The knee is driven from the hip: a crank of 45 mm pushes this piece, which pushes an equal lever on the shin. That bends the knee; to straighten it, or to hold it under the robot's weight, the crank pulls. Peak torque is 251 N m either way. With the leg almost straight the levers lean 65 degrees from square, so push and pull reach 13.2 kN.

Datum: the upper pin, z up, y to the back, x = 0 the middle plane.
- Upper pin 16, lower pin 12 at z = -330. Both run in bushes 8 long, with 1 mm walls.
- The top 85 mm pass between the crank's face at x = 4.2 and the hip tongue's at -5.6; the lowest 61 mm run in a 10 mm fork.
- The upper pin's head, 21 across, takes up x = -4.1 to -5.2.
- Elsewhere 22.6 of width is free.
- In front, a 16 mm bar sweeps an arc of 45 radius about y = -61, z = -62.
- Behind the lower half, a cross-piece comes to y = 9.
- Behind the lower end, the 20 mm knee axle sweeps an arc of 45 radius about the lower pin. In a fall onto the knee buffer it comes to y = 8.7.

We need 60 a year.

Push and pull are equally strong, so buckling rules. Both ends fit gaps that allow 8 mm of thickness. An 8 x 19 bar over 330 mm would buckle at 5.3 kN, against 13.2. So the middle, from 90 to 265 below the upper pin, is a shank 22 wide and 19 deep, with an 8 mm blade at each end and 4 mm fillets between.

The upper blade is deepened by a belly to the back, where there is room. The lower one is 19 deep and its middle lies 2.5 in front of the pins' line: 13,200 / 152 = 87 MPa, plus 69 from bending. In the pull, the lower eye has 4 x 8 on each side of its hole: 13,200 / 64 = 206 MPa on average. 7075 yields near 500.

The front is hollowed on a 54 radius, which clears the sweeping bar by 1 mm. The back stays at y = 7, ahead of the cross-piece and the knee axle.

It is milled from one block. Blades and bush holes, 18 and 14, are finished while the block is still whole, and the outline is cut last.

CAD program (OpenSCAD, mm):

```openscad
// Knee rod. A stout shank, with a blade at each end. The drive pushes it to bend the knee.

$fn = 180;
eps = 0.01;

THIGH = 330;
LEAD_IN = 0.5;  // chamfer on a milled seat or spigot
CRANK = 45;  // radius of the knee and ankle cranks, and of the levers that they move
ROD_HALF = 4;  // the knee rod's blades, between crank and hip tongue and in the shin's fork
ROD_SHANK = [11, 65 - THIGH, -90];  // against buckling: half width, from and to
ROD_EDGES = [-12, 7, 25];  // y of its front, its back, and the belly that stiffens its upper blade
ROD_FILLET = 4;  // from blade to shank
SPACERS = [[-61, -62], [61, -62]];
SPACER = 16;
ROD_PIVOT_D = 16;  // knee crank pin
FAR = 500;

function wrap(angle) = angle - 360 * floor(angle / 360);

// Direction from the centre of eye a to where its tangent to eye b starts.
function normal(a, b) =
    atan2(b[1] - a[1], b[0] - a[0]) - acos((a[2] - b[2]) / norm([b[0] - a[0], b[1] - a[1]]));

function arc(eye, come, sweep) =
    let (steps = max(2, ceil($fn * abs(sweep) / 360)))
    [for (i = [0:steps])
        let (angle = come + sweep * i / steps)
        [eye[0] + eye[2] * cos(angle), eye[1] + eye[2] * sin(angle)]];

// The outline that runs anticlockwise round circles [u, v, radius]; a negative radius is a hollow.
module lever(eyes) {
    n = len(eyes);
    normals = [for (i = [0:n - 1]) normal(eyes[i], eyes[(i + 1) % n])];
    polygon([for (i = [0:n - 1])
        let (
            come = normals[(i + n - 1) % n],
            sweep = wrap(normals[i] - come) - (eyes[i][2] < 0 ? 360 : 0)
        )
        each arc(eyes[i], come, sweep)]);
}

module oblong(u0, u1, v0, v1, radius) {
    offset(r = radius) offset(delta = -radius)
        translate([u0, v0]) square([u1 - u0, v1 - v0]);
}

// A hole along x through a blade, with a lead-in.
module bore(d, z = 0, lead = LEAD_IN) {
    translate([0, 0, z]) rotate([0, 90, 0]) {
        cylinder(d = d, h = 2 * (ROD_HALF + eps), center = true);
        translate([0, 0, ROD_HALF - lead])
            cylinder(d1 = d, d2 = d + 2 * (lead + eps), h = lead + eps);
    }
}

// Hollow in front, where it passes the sweeping bar, and behind, where it passes cross-piece and knee axle.
module rod_outline() {
    front = ROD_EDGES[0];
    back = ROD_EDGES[1];
    belly = ROD_EDGES[2];
    lever([
        [0, 0, 13.5],
        [SPACERS[0][0], SPACERS[0][1], -CRANK - SPACER / 2 - 1],
        [front + 20, -104, 20],
        [front + 20, 30 - THIGH, 20],
        [0, -THIGH, 11],
        [back + 20, 17 - THIGH, -20],
        [back + 40, -145, -40],
        [belly - 30, -78, 30]
    ]);
}

module rod() {
    half = ROD_SHANK[0];
    low = ROD_SHANK[1];
    high = ROD_SHANK[2];
    difference() {
        rotate([90, 0, 90])
            linear_extrude(height = 2 * half, center = true) rod_outline();
        for (side = [0, 1], ends = [[-FAR, low], [high, FAR]])
            mirror([side, 0, 0]) rotate([90, 0, 0])
                linear_extrude(height = 2 * FAR, center = true)
                    oblong(ROD_HALF, FAR, ends[0], ends[1], ROD_FILLET);
        bore(ROD_PIVOT_D + 2);
        bore(14, -THIGH);
    }
}

rod();
```
